Two miniature bearings on an encoder's spindle need a steady preload of 15 to 20 N, which a wave washer gives by pushing their outer rings apart. The rings' facing sides are 3.5 mm apart in a 16.02 mm bore; the washer measures 15.6 by 12.8 mm, is 1.5 mm high when free and gives about 20 N at 0.9 mm. A spacer 10 mm across turns with the spindle inside. Design what fills the rest of the gap between the outer rings, for 3,000 encoders a year that run at 95 °C.

The washer must work at 0.9 mm, so the rest of the 3.5 mm gap is a solid ring 2.6 mm long. Its length sets the preload directly: 0.1 mm more would squeeze the washer by a sixth of its 0.6 mm travel again. A turned ring with square, parallel faces suits that, and free-cutting 303 stainless won't rust beside the bearings.

The outside is 15.8 mm, 0.11 mm a side clear of the bore, so the ring slides with the washer and cannot hold back its force. The bore is 13.5 mm. That leaves a wall of 1.15 mm, which supports most of the washer's width and bears on the bearing's outer ring only. The turning spacer inside stays 1.75 mm away all round.

CAD program (CadQuery, mm):

```python
"""Outer spacer."""

import cadquery as cq

SMALL_WAVE = (15.6, 12.8, 0.2, 0.9)  # 1.5 mm high when free: 17 N on the encoder's bearings, with their play taken up
BEARING_GAP = 3.5
OUTER_SPACER = (13.5, 15.8, BEARING_GAP - SMALL_WAVE[3])


def make_washer(bore, outside, thickness):
    return cq.Workplane("XY").circle(outside / 2).circle(bore / 2).extrude(thickness)


result = make_washer(*OUTER_SPACER)
```
